- A robot's plastic front panel must come off forwards for service, with screws reached only from below. Two of these hold it to the base plate.
- Datum: the plate's top face (z = 0) and the rear face of the panel's screw bosses (y = 0, rearward positive).
- Panel: two bosses for 3.5 mm thread-forming screws, at z = 17 and 67 mm, driven from behind before the panel is fitted.
- Plate: 5 mm thick, with a 4.5 mm hole at y = 13 mm for an M4 screw from below. No hand reaches the top side once the panel is on.
- The shell around the panel takes inward knocks. A pull of 40 N is shared by the two, at worst at the upper bosses.
- Indoors. 4,000 a year.

An upright and a foot are enough, so this is an L of 2 mm DC01 sheet, laser-cut, bent once and zinc plated. It is 24 mm wide and 75 mm high, which leaves 8 mm above the upper screw.

The pull decides the thickness: 20 N at 67 mm gives 1,340 N mm at the heel, and 24 × 2² / 6 = 16 mm³ makes that 84 MPa. In 1.5 mm sheet it would be 149 MPa, too near the yield of soft steel.

The foot runs 22 mm rearward. Its 5.4 mm hole at 13 mm takes a pressed-in M4 nut, because nobody can hold a loose one there. The upright has plain 4.2 mm holes, so the thread-forming screws bite only in the plastic. One screw taken out from below frees the stay together with its side of the panel.

The part in OpenSCAD (millimetres):

```openscad
// Panel stay. About the heel of its foot. With one screw under each stay taken out, the front panel draws off.

$fn = 96;

TAPPING_CLEAR = 4.2;
MAIN_LOW = 100;
MAIN_T = 5;
MAIN_TOP = MAIN_LOW + MAIN_T;
PANEL_STAY_ZS = [122, 172];
PANEL_STAY_FOOT = 13;
STAY_T = 2;
STAY_W = 24;
CLINCH_D = 5.4;
eps = 0.01;

function arc(centre, r, from, to) =
    let (n = $fn / 4)
    [for (i = [0:n]) let (a = from + (to - from) * i / n) centre + r * [cos(a), sin(a)]];

// Sheet t thick, standing height tall on a foot that runs back, bent at an inner radius of t.
module folded(height, foot, t, width) {
    bend = [2 * t, 2 * t];
    translate([-width / 2, 0, 0])
        rotate([90, 0, 90])
            linear_extrude(width)
                polygon(concat(
                    [[0, height]],
                    arc(bend, 2 * t, 180, 270),
                    [[foot, 0], [foot, t]],
                    arc(bend, t, 270, 180),
                    [[t, height]]
                ));
}

module hole(d, depth) {
    translate([0, 0, -eps])
        cylinder(d = d, h = depth + 2 * eps);
}

difference() {
    folded(PANEL_STAY_ZS[1] + 8 - MAIN_TOP, PANEL_STAY_FOOT + 9, STAY_T, STAY_W);

    for (z = PANEL_STAY_ZS)
        translate([0, 0, z - MAIN_TOP])
            rotate([-90, 0, 0])
                hole(TAPPING_CLEAR, STAY_T);

    translate([0, PANEL_STAY_FOOT, 0])
        hole(CLINCH_D, STAY_T);
}
```
